Where a drone's camera housing meets the round shroud above it, an open gap has to be covered against dust and for looks. The shroud is a tube, 94 mm in diameter and 1.5 mm thick; from its foot upward, the housing's top skin fills the first 2.5 mm and leaves 0.5 mm free round the tube, and twelve 1.8 mm pilot holes are spaced evenly round it at 15 mm. The skin is slid on sideways after this part is in place and must pass under it. It carries no load, is used outdoors, and one is needed for each of 60 systems a year.

The gap is only 0.5 mm wide, so a plain ring that stands out over it is enough. It is sintered from PA12: a ring of 100 mm turned from solid would be mostly chips, and 60 a year do not pay for a mould.

The bore leaves 0.15 mm round the tube, so the ring slips on by hand. Sintering holds a bore of this size only to about 0.3 mm in diameter, which can use up that play; a tight ring is eased with abrasive paper. Its wall is about 3 mm thick and overlaps the skin's edge by 2.7 mm. The foot stands 2.7 mm above the tube's foot, which leaves 0.2 mm for the skin to slide beneath. The screws' play in their holes would let the ring sit 0.2 mm low and close that gap, so it is pushed up as far as it goes while they are tightened, which makes the gap 0.4 mm. If the skin still catches, because ring or skin is sintered a little thick, the ring's foot is rubbed down.

At 18 mm high, the ring covers the tube's row of pilot holes with room to spare above and below. Twelve clearance holes of 2.6 mm match them for 2.2 mm tapping screws. The inner edge at the foot is bevelled to start it on the tube, and the upper outer edge is bevelled by 1 mm.

CAD program (FreeCAD, mm):

```python
"""Shroud collar. It covers the gap between shroud and imager."""

import math
import FreeCAD as App
import Part
from FreeCAD import Vector

DRUM_D = 94
SKIRT_D, SKIRT_L, SKIRT_FOOT, SKIRT_SCREW_Z, SKIRT_SCREWS = 100.4, 18, 2.7, 15, 12  # the collar at the shroud's foot, heights from that foot
FREE = {2.2: 2.6, 2.5: 2.9, 3: 3.4, 4: 4.5, 5: 5.5}


def polar(r, degrees):
    return (r * math.cos(math.radians(degrees)), r * math.sin(math.radians(degrees)))


def turned(profile):
    """Revolves (radius, z) corners about z."""
    points = [Vector(r, 0, z) for r, z in profile]
    face = Part.Face(Part.makePolygon(points + points[:1]))
    return face.revolve(Vector(0, 0, 0), Vector(0, 0, 1), 360)


SKIRT_BEARINGS = [360 * k / SKIRT_SCREWS for k in range(SKIRT_SCREWS)]
SKIRT_WAYS = [Vector(*polar(1, bearing), 0) for bearing in SKIRT_BEARINGS]

inner, outer, top = DRUM_D / 2 + 0.15, SKIRT_D / 2, SKIRT_FOOT + SKIRT_L
part = turned([(inner + 0.5, SKIRT_FOOT), (outer, SKIRT_FOOT), (outer, top - 1), (outer - 1, top), (inner, top), (inner, SKIRT_FOOT + 0.5)])
for way in SKIRT_WAYS:
    part = part.cut(Part.makeCylinder(FREE[2.2] / 2, DRUM_D, Vector(0, 0, SKIRT_SCREW_Z), way))

result = part
Part.show(result)
```
